Seven of these turn on one shaft in a chamber full of slurry and zirconia beads, and stir the beads so that they grind the pigment.

- Shaft: hexagon, 49.4 mm across flats, at 1,000 rpm. It drives and centres the piece. Worst torque, if one piece jams, is 290 Nm.
- Sleeves of 80 mm outside and 57.1 mm bore press on both faces with 40 kN; on the first piece, an 85 mm shoulder replaces one sleeve. The stack allows 19.5 mm of thickness here.
- Slurry must not creep to the shaft between piece and sleeve. O-rings of 64 x 3 mm are in stock.
- Chamber bore 276 mm; beads up to 1.4 mm; leave at least ten beads between rim and wall.
- Rim speed 11 m/s or more.
- Slurry and beads must be able to pass along the chamber.
- Abrasive slurry, up to 80 °C and 4 bar, two shifts a day.
- 420 a year.

Wear decides the material: stainless 420, which can be hardened and stands wet slurry. A diameter of 240 mm gives 12.6 m/s and leaves 18 mm to the wall, nearly 13 of the largest beads.

Five curved slots, 30 mm wide on a 156 mm circle, let slurry and beads through and give the disc edges that push the beads. The webs between them are still 23 mm wide.

The hexagon hole is 49.5 mm across flats, so the disc slides on with 0.1 mm of play. Small round reliefs in its corners give the broach room. Each face has an O-ring groove 2.3 mm deep, which squeezes the 3 mm ring by 23%. It has an inner and an outer wall, and both lie under the sleeve.

Blanks are laser cut, broached and grooved while soft, held down at the slots. After hardening only the faces and the rim are ground.

CAD program (CadQuery, mm):

```python
"""Disc."""

from math import cos, radians, sin
import cadquery as cq

HEX = 49.5
STACK_BORE = 57.1
DISC_D = 240
DISC_T = 19.5
SLOTS, SLOT_RING, SLOT_W = 5, 156, 30
SLOT_ANGLE = 32
STACK_GROOVE, STACK_GROOVE_H, STACK_GROOVE_R = (64, 72), 2.3, 0.5  # the paint presses the O-ring against the inner wall


def polar(r, angle):
    return r * cos(radians(angle)), r * sin(radians(angle))


def arc_slot():
    """A round-ended slot along the slot ring, starting on +x."""
    middle = SLOT_RING / 2
    inner, outer = middle - SLOT_W / 2, middle + SLOT_W / 2
    x, y = polar(middle, SLOT_ANGLE)
    dx, dy = polar(SLOT_W / 2, SLOT_ANGLE + 90)
    return (
        cq.Workplane("XY")
        .moveTo(outer, 0)
        .threePointArc(polar(outer, SLOT_ANGLE / 2), polar(outer, SLOT_ANGLE))
        .threePointArc((x + dx, y + dy), polar(inner, SLOT_ANGLE))
        .threePointArc(polar(inner, SLOT_ANGLE / 2), (inner, 0))
        .threePointArc((middle, -SLOT_W / 2), (outer, 0))
        .close()
        .extrude(DISC_T)
    )


def stack_groove():
    """An O-ring groove, centred on z = 0."""
    section = (
        cq.Sketch()
        .rect((STACK_GROOVE[1] - STACK_GROOVE[0]) / 2, 2 * STACK_GROOVE_H)
        .vertices()
        .fillet(STACK_GROOVE_R)
        .reset()
        .moved(cq.Location(cq.Vector(sum(STACK_GROOVE) / 4, 0, 0)))
    )
    return cq.Workplane("XZ").placeSketch(section).revolve(360, (0, 0, 0), (0, 1, 0))


disc = (
    cq.Workplane("XY")
    .circle(DISC_D / 2)
    .polygon(6, HEX / cos(radians(30)))
    .extrude(DISC_T)
    .polarArray((STACK_BORE - 1) / 2, 0, 360, 6)
    .circle(3 / 2)
    .cutThruAll()  # corner reliefs
)

slot = arc_slot()
for k in range(SLOTS):
    disc = disc.cut(slot.rotate((0, 0, 0), (0, 0, 1), 360 / SLOTS * k))

# An O-ring groove in each face.
groove = stack_groove()
result = disc.cut(groove).cut(groove.translate((0, 0, DISC_T)))
```
